An aircraft measures its airspeed with two small probes ahead of the left wing. They must come off together for cleaning or repair.

Datum: the rear shoulder of the inner probe's nose, on its axis. Measure outboard, aft and up.

- The second shoulder is 21 mm outboard and 9 mm aft. Both axes are level and point straight ahead.
- Noses: 9 mm across at the shoulder, 26 mm long. Behind each, a 3 mm tube runs aft to a hose.
- A saddle covers the wing's leading edge, swept 35.6°. Its front lies 6.7 mm behind the inner shoulder and 12.7 mm behind the outer one.
- The saddle has a lug, 4.8 × 10.8 mm and 4.9 mm high, centred at (14, 18), with its top 0.4 mm above the axes. Its pilot hole for a 2.2 mm tapping screw is at (14, 15), open upward.
- A sideways knock of 10 N at a nose's tip must do no harm.
- Smooth to the airflow; rain.
- One per aircraft, 100 a year.

The noses fix most of the front. Two 9 mm barrels continue them back to the saddle, so the air meets no step at the shoulders. Each has a 3.1 mm bore for its tube.

A web 7.5 mm thick joins the barrels and keeps the probes parallel. Barrels and web are trimmed to the saddle's curved surface with a 0.1 mm gap. That curve is why I choose sintered PA12.

The web has a pocket that fits over the saddle's lug with 0.15 mm play. One screw from above holds the mount on. With 0.1 mm play in its 2.4 mm hole it meets a sideways knock first, and the lug's sides take over 0.05 mm later. Under its head lie 1.6 mm of nylon, and a 4.6 mm counterbore sinks the head in the web.

A 10 N knock on the outer nose bends its barrel with 10 × 38.7 = 387 N mm at the saddle. Over 70 mm³ that is 5.5 MPa, about a ninth of what the nylon bears. The saddle's lug is the weaker place. A knock on the inner nose acts 43 mm ahead of the lug's root, and 430 N mm over 4.9 × 4.8² / 6 = 18.8 mm³ is 23 MPa. That is about half of what the nylon bears, even if the saddle's surface gives the barrels no support.

CAD program (FreeCAD, mm):

```python
"""Probe mount, in the aircraft's axes: x outboard, y aft, z up. The brief's datum lies at (407, 373, 83.5)."""

import math
import FreeCAD as App
import Part
from FreeCAD import Vector

TIP_X = 713
SKIN = 0.5
TOP, BOTTOM = 1, -1
STATIONS = [
    (0, 24, 649, 77, 90, 1),
    (34, 49, 643, 77.5, 90, 0.82),
    (75, 108, 623, 79.5, 90, 0.42),
    (120, 164, 601, 81.5, 90, 0.1),
    (166, 209, 589, 82.5, 90, 0),
    (220, 248, 591, 82, 89.5, 0),
    (280, 290.5, 605, 81.5, 89, 0),
]
TIP_STATION = (TIP_X, 600, 749, 77.5, 86, 0)
WING_SECTION = {TOP: (0.195, 0.265, 0.11, 0.095), BOTTOM: (0.115, 0.075, 0.13, 0.16)}  # reflexed, in chords
HULL_SECTION = {TOP: (0.235, 0.28, 0.13, 0.105), BOTTOM: (0.088, 0.14, 0.14, 0.15)}


def station_slopes(column):
    """Slopes of the smooth curve through one column of STATIONS: level at the centre line, running out into the straight wing."""
    rows = [*STATIONS, TIP_STATION]
    steps = [b[0] - a[0] for a, b in zip(rows, rows[1:])]
    rates = [(b[column] - a[column]) / step for a, b, step in zip(rows, rows[1:], steps)]
    slopes = [0, *rates[1:]]
    for _ in range(20):
        for i in range(1, len(slopes) - 1):
            left, right = steps[i - 1], steps[i]
            slopes[i] = (right * (3 * rates[i - 1] - slopes[i - 1]) + left * (3 * rates[i] - slopes[i + 1])) / (2 * (left + right))
    return slopes


def station(x):
    """Leading and trailing edge y, their z, and the hull's share at x."""
    x = abs(x)
    if x >= STATIONS[-1][0]:
        return [STATIONS[-1][c] + station_slopes(c)[-1] * (x - STATIONS[-1][0]) for c in range(1, 6)]
    i = max(k for k, row in enumerate(STATIONS) if row[0] <= x)
    a, b = STATIONS[i : i + 2]
    step = b[0] - a[0]
    t = (x - a[0]) / step
    return [a[c] + (b[c] - a[c]) * t * t * (3 - 2 * t) + step * t * (1 - t) * ((1 - t) * station_slopes(c)[i] - t * station_slopes(c)[i + 1]) for c in range(1, 6)]


def aerofoil(weights, s):
    """Height of one side of a section over its chord line, in chords, at the fraction s * s of the chord."""
    u = s * s
    return s * (1 - u) * sum(w * math.comb(3, i) * u**i * (1 - u) ** (3 - i) for i, w in enumerate(weights))


def skin_point(x, s, side, depth=0.0):
    """The point that lies depth under the skin, in the plane x. s runs from 0 at the leading edge to 1 at the trailing edge."""
    if depth:
        along = skin_point(x, s + 1e-4, side) - skin_point(x, s - 1e-4, side)
        along.normalize()
        inward = Vector(0, along.z * side, -along.y * side)
        lean = (skin_point(x + 0.5, s, side) - skin_point(x - 0.5, s, side)).dot(inward)
        return skin_point(x, s, side) + inward * (depth * math.hypot(1, lean))
    lead, trail, lead_z, trail_z, hull = station(x)
    weights = [w + (h - w) * hull for w, h in zip(WING_SECTION[side], HULL_SECTION[side])]
    height = (trail - lead) * aerofoil(weights, s) + SKIN * s * s + 0.05
    return Vector(x, lead + (trail - lead) * s * s, lead_z + (trail_z - lead_z) * s * s + side * height)


def spread(first, last, count):
    return [first + (last - first) * k / (count - 1) for k in range(count)]


def curve(points):
    spline = Part.BSplineCurve()
    spline.interpolate(Points=points, Parameters=[float(k) for k in range(len(points))])
    return spline.toShape()


Y, Z = Vector(0, 1, 0), Vector(0, 0, 1)


def barrel(d, start, way):
    """A boss or bore of diameter d from start along the vector way."""
    return Part.makeCylinder(d / 2, way.Length, start, way)


PILOT_CLEAR = 2.4
SADDLE_X = (397, 440)
SADDLE_S = 0.29
SADDLE_T = 1.2
PROBE_X, PROBE_Y, PROBE_Z = (407, 428), (373, 382), 83.5  # shoulders of the pitot and the static nose


def nose_wrap(x0, x1, depth, last):
    """The leading edge back to last, grown by -depth."""
    sections = []
    for x in spread(x0, x1, 3):
        points = [skin_point(x, abs(s), TOP if s > 0 else BOTTOM, depth) for s in spread(-last, last, 24)]
        sections.append(Part.Wire([curve(points), Part.makeLine(points[-1], points[0])]))
    return Part.makeLoft(sections, True)


PROBE_PLACES = [Vector(x, y, PROBE_Z) for x, y in zip(PROBE_X, PROBE_Y)]
PROBE_BODY = 9
PROBE_BODY_LENGTH = 26
PROBE_BORE = 2
PROBE_TUBE = (3, PROBE_BORE, 32)
PROBE_SCREW, PROBE_WEB = Vector(421, 388, PROBE_Z + 2), (4, PROBE_Z - 3.5, PROBE_Z + 4)  # the web's start behind the shoulders, its underside and top


def saddle_lug(grown=0.0):
    """The lug that the probes' mount is screwed to."""
    width, length = 4.8 + 2 * grown, 10.8 + 2 * grown
    z0, z1 = PROBE_WEB[1] - 1 - grown, PROBE_SCREW.z - 1.6
    corner = Vector(PROBE_SCREW.x - width / 2, PROBE_SCREW.y + 3 - length / 2, z0)
    lug = Part.makeBox(width, length, z1 - z0, corner)
    return lug.makeFillet(2.3, [e for e in lug.Edges if e.BoundBox.ZLength > 1])


behind, low, high = PROBE_WEB
bodies = [barrel(PROBE_BODY, place, Y * PROBE_BODY_LENGTH) for place in PROBE_PLACES]
shoulders = list(zip(PROBE_X, PROBE_Y))
corners = [Vector(x, y + behind, low) for x, y in shoulders]
corners += [Vector(x, y + PROBE_BODY_LENGTH, low) for x, y in shoulders[::-1]]
web = Part.Face(Part.makePolygon(corners + corners[:1])).extrude(Z * (high - low))
part = bodies[0].multiFuse([bodies[1], web]).removeSplitter()

part = part.cut(nose_wrap(SADDLE_X[0] - 4, SADDLE_X[1], -0.2 - SADDLE_T, SADDLE_S + 0.03))
part = part.cut(saddle_lug(0.15))
for place in PROBE_PLACES:
    part = part.cut(barrel(PROBE_TUBE[0] + 0.1, place, Y * PROBE_BODY_LENGTH))
part = part.cut(barrel(PILOT_CLEAR, PROBE_SCREW, Z * -3))
part = part.cut(barrel(4.6, PROBE_SCREW, Z * 4))

result = part.removeSplitter()
Part.show(result)
```
